We need the right-hand plate of a bioprinter's deck. It keeps spilled media and fingers out of a base that holds mains parts, and gets wiped with ethanol. Its top is flush with the centre deck.

Datum: middle of the base's front edge, x right, y back, depths from the deck's top.
- The centre deck offers a step from x 111 to 125, 5 deep, between y 12 and 380. At the front and rear walls its full edge is at x 125.
- Walls 12 thick at the front and the rear, and solid blocks at the corners, carry the rim, 10 down. The outline ends at x 325, y 0 and 392, but at x 295 between y 58 and 334, where an upright runs past.
- Posts, 12.7 across, stand at (118, 47) and (118, 345), under the step.
- A moving tie sweeps y 57 to 315, 11 down.
- Two loose lids, 1.9 thick, lie flush: x 159 to 211, y 97 to 161, and x 118 to 214, y 222 to 279.
- An earth wire ends below, near (240, 375).

Leaks come through joints, so this plate overlaps its neighbour: a lip 5 thick and 14 wide lies on the centre deck's step, with 0.2 mm of play at the edges.

It is milled from 6061. The full 10 mm stays at the rim and along a rib between two pockets. The pockets are 5 deep from below and take out about 0.65 kg. Nothing hangs under the plate where the tie passes 1 mm below it.

The lid recesses are blind, 1.9 deep, and leave at least 3.1 mm of metal, so a lifted lid opens no hole. A small dimple in each gives a hook room to lift the lid, and still has at least 2 mm under it.

Four countersunk M3 screws hold the plate from above, and one M4 comes up from below into a blind thread in the front ear. A second blind M4 thread takes the earth wire. The top rim has a 2 mm chamfer.

The model, in build123d:

```python
"""Right deck. x and y are from the brief's datum, but z runs up from the bench: the deck's top is at z = 82."""

import math
from dataclasses import dataclass, replace
from itertools import product as combine
from build123d import *

def pm(half, centre=0):
    """Two places, one each side of a centre."""
    return centre - half, centre + half


def grid(*lists):
    """Every combination of the given coordinates."""
    return [*combine(*(v if isinstance(v, (tuple, list)) else [v] for v in lists))]


WAYS = {"+X": (1, 0, 0), "-X": (-1, 0, 0), "+Y": (0, 1, 0), "-Y": (0, -1, 0), "+Z": (0, 0, 1), "-Z": (0, 0, -1)}
OPPOSITE = {"+": "-", "-": "+"}
PITCH = {2: 0.4, 2.5: 0.45, 3: 0.5, 4: 0.7, 5: 0.8, 6: 1}
CLEARANCE = {2: 2.4, 2.5: 2.9, 3: 3.4, 4: 4.5, 5: 5.5}
CAP = "ISO4762"
FLAT = "ISO10642"
CAP_HEAD = {2: 3.8, 2.5: 4.5, 3: 5.5, 4: 7, 5: 8.5}
POINT = 0.3  # height of a 118 degree drill point, per mm of diameter


@dataclass(frozen=True)
class Screws:
    """A set of like screws or dowels: the way they are driven, and the points where their heads bear."""

    name: str
    kind: str
    d: float
    length: float
    way: str
    seats: list

    @property
    def places(self):
        return [facing(seat, self.way) for seat in self.seats]

    @property
    def other_end(self):
        """Dowels as the second of their two pieces meets them."""
        tips = [tuple(a + self.length * b for a, b in zip(seat, WAYS[self.way])) for seat in self.seats]
        return replace(self, way=OPPOSITE[self.way[0]] + self.way[1], seats=tips)

    def seen_from(self, origin):
        return replace(self, seats=[tuple(a - b for a, b in zip(seat, origin)) for seat in self.seats])

    def only(self, *numbers):
        return replace(self, seats=[self.seats[k] for k in numbers])


def facing(point, way):
    """The place of a part whose shank or shaft, drawn along -z, points the given way."""
    across = (0, 1, 0) if way[1] == "X" else (1, 0, 0)
    return Plane(point, x_dir=across, z_dir=-Vector(WAYS[way])).location


base_half, base_depth = 325, 392
foot_height = 8
deck_under = 72
deck_top = 82
deck_half, corner_r, ear_end, ear_r, deck_chamfer = 295, 42, 58, 14, 2
wall = 12
seam = 0.2
middle = base_depth / 2
lap, lap_z = (111, 125), 77  # the side decks lap over the centre deck, on a film of sealant that is not drawn
deck_relief = 5
lid_t, lid_dimple = 1.9, 1.1
lids = {"front": (pm(32.5), (13, 63), (24, 42)), "left": ((-182, -118), (105, 162), (-128, 135)),
        "right": ((159, 211), (97, 161), (187, 108)), "rear": ((118, 214), (222, 279), (130, 250))}  # x, y, lifting slot
pillars = grid(pm(118), pm(149, middle))
lug_t, toothed_t = 0.8, 0.5  # under each earth lug a toothed washer bites through the anodising
deck_tie_screws = Screws("Deck tie screw", CAP, 4, 70, "+Z", grid(pm(305), 16, foot_height))  # reached at the bench's edge
deck_corner_screws = Screws("Deck corner screw", FLAT, 3, 16, "-Z", grid(pm(288), base_depth - 31, deck_top))
lap_pillar_screws = Screws("Deck pillar screw", FLAT, 3, 16, "-Z", [(x, y, deck_top) for x, y in pillars])
lap_screws = Screws("Deck lap screw", FLAT, 3, 10, "-Z", grid(pm(118), middle, deck_top))
deck_earth_screws = Screws("Deck earth screw", CAP, 4, 6, "+Z", [(240, 375, deck_under - lug_t - toothed_t)])
ADD, CUT = Mode.ADD, Mode.SUBTRACT


def plane_at(axis, level):
    """A sketch plane across an axis. Its coordinates are (y, z) across X, (x, z) across Y and (x, y) across Z."""
    return {"X": Plane.YZ.offset(level), "Y": Plane.XZ.offset(-level), "Z": Plane.XY.offset(level)}[axis]


def prism(axis, reach, corners, mode=ADD):
    """Extrudes an outline of corners (u, v) or (u, v, radius) between two levels."""
    with BuildSketch(plane_at(axis, min(reach))) as sketch:
        Polygon(*[c[:2] for c in corners], align=None)
        for radius in sorted({c[2] for c in corners if len(c) > 2 and c[2]}):
            spots = [Vector(c[:2]) for c in corners if c[2:] == (radius,)]
            fillet([v for v in sketch.vertices() if any((Vector(v) - s).length < 1e-6 for s in spots)], radius)
    extrude(sketch.sketch, amount=max(reach) - min(reach), dir=WAYS["+" + axis], mode=mode)


def block(x, y, z, r=0, along="Z", mode=ADD):
    """A block between limits in x, y and z, with the edges along one axis rounded."""
    reach, u, v = {"X": (x, y, z), "Y": (y, x, z), "Z": (z, x, y)}[along]
    (u0, u1), (v0, v1) = sorted(u), sorted(v)
    prism(along, reach, [(u0, v0, r), (u1, v0, r), (u1, v1, r), (u0, v1, r)], mode)


def pocket(x, y, z, r=0, along="Z"):
    block(x, y, z, r, along, CUT)


def rod(axis, reach, centres, d, mode=ADD):
    with BuildSketch(plane_at(axis, min(reach))) as sketch:
        with Locations(*(centres if isinstance(centres, list) else [centres])):
            Circle(d / 2)
    extrude(sketch.sketch, amount=max(reach) - min(reach), dir=WAYS["+" + axis], mode=mode)


def bore(axis, reach, centres, d):
    rod(axis, reach, centres, d, CUT)


def turned(profile, places=(Location(),), mode=ADD):
    """Revolves a half section of (radius, z) about z, at each place."""
    with BuildPart(mode=Mode.PRIVATE) as body:
        with BuildSketch(Plane.XZ):
            Polygon(*profile, align=None)
        revolve(axis=Axis.Z)
    with Locations(*places):
        add(body.part, mode=mode)


def threaded(places, d, depth, drill=None):
    """Blind tapped holes: the thread at its major diameter, and the tap drill below it."""
    core, drill = d - PITCH[d], drill or depth + 2 * PITCH[d]
    turned([(0, 0), (d / 2, 0), (d / 2, -depth), (core / 2, -depth), (core / 2, -drill), (0, -drill - POINT * core)], places, CUT)


def tap(screws, through=0):
    """The tapped holes of a set of screws: blind, or through to that depth below their heads."""
    if through:
        turned([(0, 0), (screws.d / 2, 0), (screws.d / 2, -through), (0, -through)], screws.places, CUT)
    else:
        threaded(screws.places, screws.d, math.ceil(screws.length * 2 + 3 * PITCH[screws.d]) / 2)


def clear(screws, sink=0):
    """The clearance holes of a set of screws, countersunk for flat heads, or counterbored to the depth of sink."""
    r, head = CLEARANCE[screws.d] / 2, [(0, 0)]
    if screws.kind == FLAT:
        head = [(0, 0), (1.12 * screws.d, 0), (r, r - 1.12 * screws.d)]
    elif sink:
        wide = (CAP_HEAD[screws.d] + (0.7 if screws.d < 4 else 1)) / 2
        head = [(0, sink), (wide, sink), (wide, 0), (r, 0)]
    else:
        head.append((r, 0))
    turned([*head, (r, -screws.length), (0, -screws.length)], screws.places, CUT)


def base_outline(inset=0):
    """The plan of the base: a rectangle with an ear at each corner, between which the uprights run."""
    quarter = [(base_half - inset, inset, corner_r - inset), (base_half - inset, ear_end - inset, ear_r - inset), (deck_half - inset, ear_end - inset, ear_r + inset)]
    right = quarter + [(x, base_depth - y, r) for x, y, r in reversed(quarter)]
    return right + [(-x, y, r) for x, y, r in reversed(right)]


def deck_slab(corners):
    """One plate of the deck, with the chamfer of the whole deck's rim."""
    with BuildPart(mode=Mode.PRIVATE) as whole:
        prism("Z", (deck_under, deck_top), base_outline())
        chamfer(whole.edges().group_by(Axis.Z)[-1], deck_chamfer)
        prism("Z", (deck_under, deck_top), corners, Mode.INTERSECT)
    add(whole.part)


def lid_recess(name):
    """Blind, so that the deck stays shut against spills and fingers."""
    x, y, lift = lids[name]
    pocket((x[0] - seam, x[1] + seam), (y[0] - seam, y[1] + seam), (deck_top - lid_t, deck_top), 2 + seam)
    bore("Z", (deck_top - lid_t - lid_dimple, deck_top - lid_t), lift, 6.2)  # room for a hook


sign = 1
lid_names = ["right", "rear"]

inner, outer, front, rear = lap[0] + seam, lap[1] + seam, wall + seam, base_depth - wall - seam
edge = [(outer, -1), (base_half + 1, -1), (base_half + 1, base_depth + 1), (outer, base_depth + 1), (outer, rear, 2.2), (inner, rear, 3.5), (inner, front, 3.5), (outer, front, 2.2)]
with BuildPart() as deck:
    deck_slab([(sign * c[0], *c[1:]) for c in edge])
    pocket((0, sign * outer), (0, base_depth), (deck_under, lap_z))
    for y in ((22, 186), (200, 370)):
        pocket((sign * 136, sign * 280), y, (deck_under, deck_under + deck_relief), 10)
    for name in lid_names:
        lid_recess(name)
    for screws in (lap_screws, lap_pillar_screws, deck_corner_screws):
        clear(screws)
    threaded([facing((x, y, deck_under), "+Z") for x, y, _ in deck_tie_screws.seats], 4, 7.1, 8.2)
    tap(deck_earth_screws)

result = deck.part
```
